The tail of a quadcopter's cover is carried by a post whose top is 20 mm above the frame plate, and an upside-down landing presses on it with up to 96 N. An M3 screw comes up through the plate and enters the post by 5 mm; another comes down from the cover and enters by 4.8 mm, but a fin above it leaves room only to hold that screw still, so the post itself must be turned from below with a straight socket. A cap with a round 5.6 mm bore slides over the upper 10.5 mm, and its 2.5 mm roof is clamped between the post and the cover, which so sits 22.5 mm above the plate. The craft should be light and is flown outdoors in dry weather; 500 posts are needed a year.

The post has to be its own nut, so I make it from hexagon bar. A 4.5 mm hexagon measures 5.2 mm over its corners, which passes the 5.6 mm bore and still takes a standard socket.

Aluminium 6061-T6 keeps it light and is strong enough. At the threads the section is 17.5 - 7.1 = 10.4 mm², so 96 N gives 9 MPa. The wall there is 0.75 mm at the flats.

The bar is sawn, faced to 20 mm, then drilled and tapped M3 from each end. Each thread is 7 mm deep, about 2 mm more than its screw uses, so neither screw bottoms before it clamps. The 2.5 mm core hole runs right through. The end corners are turned back so that the socket and cap slide on easily, and the post is anodised.

The part in CadQuery (millimetres):

```python
"""Rear post."""

import math
import cadquery as cq

M3 = 3
M3_PITCH = 0.5
POST_FLATS, POST_L, POST_THREAD, POST_CHAMFER = 4.5, 20, 7, 0.1  # a hexagon, driven onto the tail screw from below
POST_D = POST_FLATS / math.cos(math.radians(30))

face, lead_in = POST_FLATS / 2 - POST_CHAMFER, 1
envelope = (
    cq.Workplane("XZ")
    .polyline([(0, 0), (face, 0), (face + lead_in, lead_in), (face + lead_in, POST_L - lead_in), (face, POST_L), (0, POST_L)])
    .close()
    .revolve(360, (0, 0), (0, 1))
)

post = (
    cq.Workplane("XY")
    .polygon(6, POST_D)
    .extrude(POST_L)
    .intersect(envelope)
    .faces(">Z").workplane(origin=(0, 0, POST_L))
    .hole(M3 - M3_PITCH)
    .faces("<Z").workplane(origin=(0, 0, 0))
    .hole(M3, POST_THREAD)
    .faces(">Z").workplane(origin=(0, 0, POST_L))
    .hole(M3, POST_THREAD)
)

result = post
```
